A silicone bellows ends in a soft cuff on the neck of a sliding plunger, and this piece must press the cuff down so that no water gets under it, through every 7 mm stroke. The neck is 9 mm across and 1.1 mm long, measured back from the rear face of an 11 mm head that is 1.5 mm thick; the cuff has an 8.6 mm bore, is 1.0 mm thick when free and wants about 20% squeeze, and the first fold of the bellows begins 1.1 mm behind the head. It has to go on from the front, over the head, after the housing is closed, and then stay there outdoors. We use 50,000 a year.

The squeeze sets the bore. A 10.6 mm ring over a 9 mm neck leaves 0.8 mm for a 1.0 mm cuff, which is 20%.

That bore is also 0.4 mm smaller than the head, so the ring snaps over it and cannot slide back off. It stretches 11 / 10.6, or 3.8%, for a moment. Polypropylene takes that without cracking; a stiff, brittle plastic might not. It must be a UV-stabilised grade, though: plain polypropylene turns brittle in the sun, and a ring that cracks lets go of the cuff. No separate clip or tool-tightened band is needed.

A 0.3 mm chamfer on the rear inner edge opens the bore to 11.2 mm, so the ring centres itself on the head before it is pushed. The front inner edge stays square to catch behind the head.

The ring is 0.85 mm wide, which fits the 1.1 mm between head and fold, and its 1.0 mm radial wall keeps it stiff enough to clamp. As a plain hoop it comes from a simple two-plate mould that opens along its axis.

The model, in build123d:

```python
"""Small ring. z = 0 is its rear face, and z points forward, to the plunger's head."""

from build123d import *

LEAD_IN = 0.3
SMALL_RING_R, SMALL_RING_BORE_R, SMALL_RING_W = 6.3, 5.3, 0.85  # it snaps over the head
r = SMALL_RING_R
bore_r = SMALL_RING_BORE_R
width = SMALL_RING_W
lead_in = LEAD_IN

with BuildPart() as hoop:
    with BuildSketch():
        Circle(r)
        Circle(bore_r, mode=Mode.SUBTRACT)
    extrude(amount=width)
    chamfer(hoop.faces().sort_by(Axis.Z)[0].inner_wires()[0].edges(), lead_in)
    fillet(hoop.edges().filter_by(GeomType.CIRCLE).group_by(SortBy.RADIUS)[-1], 0.1)

result = hoop.part
```
